Base plate of a camera quadcopter's centre frame. Datum: aircraft centre, x sideways, y aft, in mm.

- M3 screws pass through it into:
  - arm pivots (±36.8, ±36.8)
  - other pillars (±24.2, ±62), (±69.4, ±51.5), (±74.3, ±56.5)
  - legs (±27, ±71), (±53, ±71)
  - canopy posts (0, ±110)
  - power board (±15.25, ±15.25)
- 3 mm pegs of the fold stops enter at (±18.4, ±62).
- Leads pass near (0, 83) and (0, -83), with rubber edging.
- The power board's solder pins end 1.8 mm above the plate.
- Loads: 63 N up at each leg in a landing, whose moment a separate tie takes; 13 N up at each rotor, 248 mm from its pivot.
- Outdoors, dry. Keep mass low.
- Room: 190 x 240 mm.
- 1,000 a year.

The plate is flat and full of holes, so I rout it from phenolic laminate. That needs no mould at 1,000 a year, and the sheet doesn't conduct under the solder pins, as carbon sheet would.

It is 2 mm thick because legs and arms both load it. The outline reaches 116 mm fore and aft for the canopy posts and 79 mm sideways for the outermost pillars, and draws in to 60 mm between them, where nothing is fastened. At least 3 mm of sheet is left outside every hole.

All 34 holes are 3.2 mm, so one drill serves screws and pegs. Two 22 x 16 mm windows let the leads through. Three more, one in the middle and one on each side, take out weight. Their corners have 5.5 mm radii, which a stout cutter can follow and rubber edging can bend round.

CAD program (CadQuery, mm):

```python
"""Lower plate."""

import math
import cadquery as cq

M3_CLEAR = 3.2
ARM_Z = 215
LOWER_T = 2
PLATE_CORNER = 4
LOWER_OUTLINE = [(6, 116), (24, 92), (46, 86), (79, 61), (79, 48), (60, 22)]  # one quarter
FEED_Y = 83
FEED_WINDOWS = [(0, -FEED_Y, 22, 16), (0, FEED_Y, 22, 16)]
LOWER_WINDOWS = [*FEED_WINDOWS, (0, 0, 22, 22), (38, 0, 28, 44), (-38, 0, 28, 44)]
WINDOW_R = 5.5
ARMS = [(-45, 1, 57), (-135, -1, -47), (45, -1, -39), (135, 1, 45)]  # heading, side of its clip (1: rotor turns clockwise), blade angle
PIVOT_R = 52
PIVOT_XY = PIVOT_R / math.sqrt(2)
CLIP_R = 89
CLIP_POST, CLIP_PILLARS = 12.6, 7
STOP_X, STOP_Y = PIVOT_XY - CLIP_POST, 62  # the pillar of the jaws that a folded arm snaps into
STOP_PEG = 5.8
BOARD_HOLES = 30.5
POST_Y = 110
LEG_Y = 71
LEG_SCREWS = (27, 53)


def both(points):
    """An outline from its right half."""
    return points + [(-x, y) for x, y in reversed(points) if x]


def all_four(quarter):
    """An outline from one quarter, which runs from the y axis to the x axis."""
    return both([(x, -y) for x, y in quarter] + quarter[::-1])


def corners(x, y):
    return [(x, -y), (-x, -y), (x, y), (-x, y)]


def arm_place(k):
    """Origin on the aircraft's centre line, x along arm k."""
    return cq.Location((0, 0, ARM_Z), (0, 0, 1), ARMS[k][0])


def clip_place(k):
    return arm_place(k) * cq.Location((CLIP_R, 0, 0), (1, 0, 0), 0 if ARMS[k][1] > 0 else 180)


CLIP_HOLES = [(clip_place(k) * cq.Location((x, CLIP_POST, 0))).toTuple()[0][:2] for k in range(4) for x in (-CLIP_PILLARS / 2, CLIP_PILLARS / 2)]
PILLARS = corners(PIVOT_XY, PIVOT_XY) + corners(STOP_X, STOP_Y)
PEG_HOLES = corners(STOP_X - STOP_PEG, STOP_Y)
LEG_HOLES = [(math.copysign(x, sx), y) for sx, y in corners(1, LEG_Y) for x in LEG_SCREWS]
POSTS = [(0, -POST_Y), (0, POST_Y)]

plate = (
    cq.Workplane("XY")
    .polyline(all_four(LOWER_OUTLINE))
    .close()
    .extrude(LOWER_T)
    .edges("|Z")
    .fillet(PLATE_CORNER)
    .faces(">Z")
    .workplane(origin=(0, 0, 0))
    .pushPoints([*CLIP_HOLES, *PILLARS, *PEG_HOLES, *LEG_HOLES, *POSTS, *corners(BOARD_HOLES / 2, BOARD_HOLES / 2)])
    .hole(M3_CLEAR)
)
for x, y, width, length in LOWER_WINDOWS:
    window = (
        cq.Workplane("XY")
        .box(width, length, LOWER_T, centered=(True, True, False))
        .edges("|Z")
        .fillet(WINDOW_R)
        .translate((x, y, 0))
    )
    plate = plate.cut(window)

result = plate
```
